An electronics housing for 2,000 m of sea water, 20 MPa from outside, needs its cylindrical body. 12 a year.
- Two clamps with a 170 mm bore hold it from outside.
- The caps' flanges bear on its ends, 700 mm apart.
- Each cap has a spigot, 144.8 mm in diameter and 28 mm long. Its O-rings seal in a 145 mm bore and must slide in unhurt.
- Three M5 x 25 screws hold each cap, on a radius of 79 mm at 20, 160 and 270 degrees, and enter the tube by 10.4 mm. They carry load only in air; at depth the sea holds the caps.
- The same screws join the tube electrically to the caps, and so to the earth and to the caps' zinc anodes. Their threads in the tube must be bare metal.
- The electronics inside need a clear bore of 138 mm.
- It must resist corrosion and be light.

Aluminium 6061-T6 is light, strong enough and sold as 170 x 15 mm tube. The outside stays as bought apart from chamfered rims, so turning is limited to the ends.

The bought bore is 140 mm. Each end is opened to 145 over 30 mm, which cleans the surface up for the seals. A 5 mm cone leads back to the tube's own bore, and the mouth flares to 147 over the last 3 mm, so the O-rings are squeezed gently.

The seal bore is the thinnest place: 2 × 20 × 85² / (85² − 72.5²) = 147 MPa, against a yield of about 240. In the full wall it is 124. Buckling is remote: 2 × 69,000 / 0.89 × (15 / 155)³ = 140 MPa for a long tube.

The M5 threads are 13 mm deep and leave 3 mm to the flared mouth. They thin the wall near the ends, which a pressure test must prove. Hard anodising, 50 µm, protects everything except the threads, which stay bare for contact and are guarded by the caps' zincs.

The model, in build123d:

```python
"""Bottle tube."""

import math
from build123d import *

LEAD_IN = 0.5
BOTTLE_L = 700
BOTTLE_D = 170
BOTTLE_WALL = 15
SEAL_BORE = 145
SEAL_L = 30
SEAL_LEAD = 3
CAP_SCREW_R = 79
CAP_SCREW_ANGLES = (20, 160, 270)
TUBE_THREAD = 13
TUBE_BORE = BOTTLE_D - 2 * BOTTLE_WALL
SEAL_MOUTH, SEAL_STEP = SEAL_BORE + 2, SEAL_BORE - TUBE_BORE  # 2.5 a side comes out of the bought tube's bore, so the seal bore cleans up
PITCH = {3: 0.5, 5: 0.8, 6: 1, 8: 1.25, 10: 1.5, 12: 1.75}
SIDES = (-1, 1)


def facing(origin, way, x_dir=None):
    """A place at origin whose z points along way."""
    return Location(Plane(origin, x_dir=x_dir, z_dir=way))


def polar(radius, angle):
    return radius * math.cos(math.radians(angle)), radius * math.sin(math.radians(angle))


def tapped(size, depth, pitch=None):
    """A blind thread at the present places, drilled three pitches deeper."""
    pitch = pitch or PITCH[size]
    CounterBoreHole((size - pitch) / 2, size / 2, depth, depth + 3 * pitch)


end = BOTTLE_L / 2
mouth = [(TUBE_BORE / 2, end - SEAL_L - SEAL_STEP), (SEAL_BORE / 2, end - SEAL_L), (SEAL_BORE / 2, end - SEAL_LEAD), (SEAL_MOUTH / 2, end),
         (BOTTLE_D / 2 - LEAD_IN, end), (BOTTLE_D / 2, end - LEAD_IN)]
with BuildPart() as tube:
    with BuildSketch(Plane.XZ):
        Polygon(*mouth, *((r, -z) for r, z in mouth[::-1]), align=None)
    revolve(axis=Axis.Z)
    with Locations(*(facing((*polar(CAP_SCREW_R, angle), s * end), (0, 0, s)) for s in SIDES for angle in CAP_SCREW_ANGLES)):
        tapped(5, TUBE_THREAD)

result = tube.part
```
